- Job: brace the side frames of an unmanned helicopter, so that the upper and lower long tubes can't shear past each other.
- Neighbours: two parallel level steel tubes, 25 mm square with 3 mm rounded corners, one above the other. Their facing sides are 312.5 mm apart.
- Datum: the middle of the brace's foot on the lower tube. Its head meets the upper tube 280 mm further along, in the same upright plane.
- Worst load: 4 kN of compression along the brace, where it props up the tail's rear mounting in a 5 g landing.
- Joined permanently to both tubes; outdoors, under body panels.
- 300 a year, six per aircraft.

The brace only has to carry 4 kN end to end, so stiffness and a good joint matter more than strength. I use the same 25 mm square section as its neighbours, in weldable S355 with a 1.5 mm wall. The sides then lie flush. Only the welds across the front and back of each end run on a flat face; the two along the sides must fill the groove over the neighbour's rounded corner, which opens from 0.4 mm at the inside of the brace's wall to 3 mm at the outside.

The stress is 4,000 / 135 = 30 MPa. Even pin-ended, the tube is too short to buckle before it yields, near 48 kN.

From 280 along and 312.5 up, the length on the axis is 420 mm and the lean is 41.9°. Both ends get the same parallel mitre, so a saw set once cuts every piece, and it fits either way up. There are no holes.

CAD program (FreeCAD, mm):

```python
"""Diagonal."""

import math
import FreeCAD as App
import Part
from FreeCAD import Vector

TUBE = (25, 1.5, 3)
LOW_Z = 562.5
TOP_Z = 900
DIAGONAL_RUN = 280
BAY_H = TOP_Z - LOW_Z - TUBE[0]


def rounded_bar(side, corner, z, length):
    """Square bar centred on the z axis, with its long edges rounded."""
    bar = Part.makeBox(side, side, length, Vector(-side / 2, -side / 2, z))
    return bar.makeFillet(corner, [e for e in bar.Edges if e.BoundBox.ZLength > length / 2])


def square_tube(size, length, lean=0):
    """Along z from 0; both ends are mitred by lean degrees, rising toward +x."""
    side, wall, corner = size
    outer = rounded_bar(side, corner, -side, length + 2 * side)
    inner = rounded_bar(side - 2 * wall, corner - wall, -side, length + 2 * side)
    rise = side * math.tan(math.radians(lean))
    mitred = Part.Face(Part.makePolygon([
        Vector(-side, -side, -rise),
        Vector(side, -side, rise),
        Vector(side, -side, length + rise),
        Vector(-side, -side, length - rise),
        Vector(-side, -side, -rise),
    ])).extrude(Vector(0, 2 * side, 0))
    return outer.cut(inner).common(mitred)


run = DIAGONAL_RUN

result = square_tube(TUBE, math.hypot(run, BAY_H), math.degrees(math.atan2(run, BAY_H)))
Part.show(result)
```
